Wanted, 150 a year: the right wall and right half of the back for the housing of a benchtop spin coater.

- Datum: x right and y back from the spindle axis, z up from the bench.
- Deck above, to be flush: x 190, y 161, corner radius 8. Its spacer and gasket rest at z 259.5, over x 168.5 to 187 and y 140 to 158. M4 screws come down at (176, −139), (176, 0), (176, 139), (82, 147).
- Front panel's back: leans back 20°, through y −198.8 at z 259.5.
- Undercut: joins along a line from y −264.9, z 78.1 to y −138.3, z 32.
- Floor: edge at x 188.8, from z 32.
- Left half: meets at x 0.
- Rear panel: 340 x 216, centred at x 0, z 142. M4 screws at x 163, z 57, 142, 227, and x 45, z 41, 243. Its units fill x ±151, z 56 to 228.
- Load from above: 123 N, half on this side.
- Solvent splashes outside.

One bent sheet can be the wall, half the back and the ledge for the deck. I use 1.2 mm DC01, laser-cut, folded, welded to its neighbours and powder-coated.

- **Where it divides:** the rear corner is a bend of 8 mm outside radius, so no weld runs down it. The joint lies at x 0, where the rear opening leaves only 16 mm of seam below and about 23 above, besides the 22 across the top flange.
- **Top flanges:** 22 mm wide, they reach x 168 and y 139 and so carry the whole width of spacer and gasket. They are mitred at the rear corner. Run straight on to the mitre, both folds would stand up to 1.5 mm outside the corner's 8 mm radius, not flush with the deck, and a gap of about 2 mm between them would let solvent in. So the folds end at y 153 and x 182, where the bend begins, and between them the wall rises to z 259.5 round the bend. There the flanges are trimmed to its 6.8 mm inside radius, welded to it and to each other, and ground flush; the weld also fills the gap of up to 1.2 mm that the blank leaves beside each fold's end. The deck's lower folds must end at the same x and y to be flush with this corner, and I ask that of its designer. With 62 N acting 14 mm from the wall over 352 mm of flange, the fold sees 62 × 14 / (352 × 1.2² / 6) = 10 MPa.
- **Rear opening:** both halves together leave 310 x 188 mm. The units pass, and the panel laps it by 15 mm at the sides and 14 above and below.
- **Threads:** nine 5.4 mm holes take M4 clinch nuts, since 1.2 mm is too thin to tap.

CAD program (build123d, mm):

```python
"""Right side. One side of the housing and half of its back."""

import math
from build123d import *

def sin(degrees):
    return math.sin(math.radians(degrees))


def cos(degrees):
    return math.cos(math.radians(degrees))


def tan(degrees):
    return math.tan(math.radians(degrees))


CLINCH_HOLE = {3: 4.2, 4: 5.4}
WIDTH, BACK_Y = 380, 161
FLOOR_Z, SEAM_Z, SEAM_Y = 32, 259.5, -202
SLOPE, FACE_LENGTH, NOSE_R, CORNER_R = 20, 228, 36, 8
FRONT_T = 3
SHEET, BEND_R = 1.2, 1.2
FLANGE, MITRE_GAP = 22, 0.4
SIDE_X = WIDTH / 2
FOLD_R = BEND_R + SHEET
FRONT = Plane((0, SEAM_Y, SEAM_Z), x_dir=(1, 0, 0), z_dir=(0, -cos(SLOPE), sin(SLOPE)))
FRONT_INSIDE, FRONT_INSIDE_Y = FRONT.offset(-FRONT_T), SEAM_Y + FRONT_T / cos(SLOPE)
OPENING_R = 6
RAIL_SCREW_Y = 139
DECK_SCREW_X, BACK_DECK_SCREW = 176, (82, 147)
RIGHT_DECK_SCREWS = [*((DECK_SCREW_X, y) for y in (-RAIL_SCREW_Y, 0, RAIL_SCREW_Y)), BACK_DECK_SCREW]
REAR_Z = 142
REAR_OPENING = (310, 188)
RIGHT_REAR_SCREWS = [*((163, REAR_Z + dz) for dz in (-85, 0, 85)), *((45, REAR_Z + dz) for dz in (-101, 101))]
UP = (Align.CENTER, Align.CENTER, Align.MIN)
DOWN = (Align.CENTER, Align.CENTER, Align.MAX)


def level(z):
    return Plane.XY.offset(z)


def upright(y):
    """A plane across the machine at y, on which places are (x, z). It looks to the front."""
    return Plane.XZ.offset(-y)


def outline(points, plane=Plane.XZ):
    """A closed sketch; a corner (u, v, r) is rounded by r, or chamfered if r is negative."""
    with BuildSketch(plane) as sketch:
        with BuildLine():
            Polyline(*[p[:2] for p in points], close=True)
        make_face()
        for u, v, r in (p for p in points if len(p) == 3):
            corner = sketch.vertices().sort_by_distance((u, v, 0))[0]
            if r > 0:
                fillet(corner, r)
            else:
                chamfer(corner, -r)
    return sketch.sketch


def sheet_section(points, thickness, plane=Plane.XZ):
    """The section of a sheet that lies on the left of a line; a corner (u, v, r) is bent with that inside radius."""
    spots = [Vector(*p[:2]) for p in points]
    ways = [(b - a).normalized() for a, b in zip(spots, spots[1:])]
    near, far = [], []
    for p, spot, before, after in zip(points, spots, ways[:1] + ways, ways + ways[-1:]):
        across = spot + Vector(0, 0, 1).cross(before + after) * (thickness / (1 + before.dot(after)))
        left = before.cross(after).Z > 0
        near.append((spot.X, spot.Y, *[r + thickness * left for r in p[2:]]))
        far.append((across.X, across.Y, *[r + thickness * (not left) for r in p[2:]]))
    return outline(near + far[::-1], plane)


def holes(plane, points, diameter, depth):
    """Holes from a plane: along its normal, or against it if the depth is negative."""
    with Locations(plane), Locations(*points):
        Cylinder(diameter / 2, abs(depth), align=UP if depth > 0 else DOWN, mode=Mode.SUBTRACT)


def setback(bend):
    """From the sharp corner of a fold to where its radius begins."""
    return FOLD_R * tan(bend / 2)


def flange(start, end, up, bend=90, mitres=(True, True)):
    """A flange with its fold, along the edge of a wall. Seen from its outer face it lies on the left."""
    edge, back = Vector(end) - Vector(start), setback(bend)
    plane = Plane(start, x_dir=edge, z_dir=(0, 0, up))
    first, last = [(back + MITRE_GAP) * m for m in mitres]
    first_tip, last_tip = [(FLANGE + MITRE_GAP) * m for m in mitres]
    with BuildPart() as part:
        flat = outline([(first, back), (edge.length - last, back), (edge.length - last_tip, FLANGE), (first_tip, FLANGE)], plane)
        extrude(flat, SHEET, dir=-plane.z_dir)
        root = part.faces().sort_by(Axis((0, 0, 0), plane.y_dir))[0]
        revolve(root, Axis(plane.from_local_coords((0, back, -FOLD_R)), plane.x_dir), bend)
    return part.part


with BuildPart() as part:
    wall = sheet_section([(SIDE_X, SEAM_Y - FACE_LENGTH), (SIDE_X, BACK_Y, CORNER_R - SHEET), (0, BACK_Y)], SHEET, level(FLOOR_Z))
    extrude(wall, SEAM_Z - FOLD_R - FLOOR_Z, dir=(0, 0, 1))
    split(bisect_by=FRONT_INSIDE, keep=Keep.BOTTOM)
    split(bisect_by=Plane(FRONT.from_local_coords((0, NOSE_R - FACE_LENGTH)), z_dir=FRONT.y_dir), keep=Keep.TOP)
    add(flange((SIDE_X, FRONT_INSIDE_Y, SEAM_Z), (SIDE_X, BACK_Y, SEAM_Z), 1, mitres=(False, True)))
    add(flange((SIDE_X, BACK_Y, SEAM_Z), (0, BACK_Y, SEAM_Z), 1, mitres=(True, False)))
    # Both folds end where the rear corner's bend begins; round it the wall rises to the flanges, drawn as welded and ground
    bend_x, bend_y = SIDE_X - CORNER_R, BACK_Y - CORNER_R
    with Locations((bend_x, bend_y, SEAM_Z - FOLD_R)):
        Box(FLANGE, FLANGE, FLANGE, align=(Align.MIN, Align.MIN, Align.MIN), mode=Mode.SUBTRACT)
    corner = sheet_section([(SIDE_X, SEAM_Z - FOLD_R), (SIDE_X, SEAM_Z), (bend_x, SEAM_Z)], SHEET, upright(bend_y))
    revolve(corner, Axis((bend_x, bend_y, 0), (0, 0, 1)), 90)
    with BuildSketch(upright(BACK_Y)), Locations((0, REAR_Z)):
        RectangleRounded(*REAR_OPENING, OPENING_R)
    extrude(amount=SHEET, mode=Mode.SUBTRACT)
    holes(upright(BACK_Y), RIGHT_REAR_SCREWS, CLINCH_HOLE[4], SHEET)
    holes(level(SEAM_Z), RIGHT_DECK_SCREWS, CLINCH_HOLE[4], -SHEET)

result = part.part
```
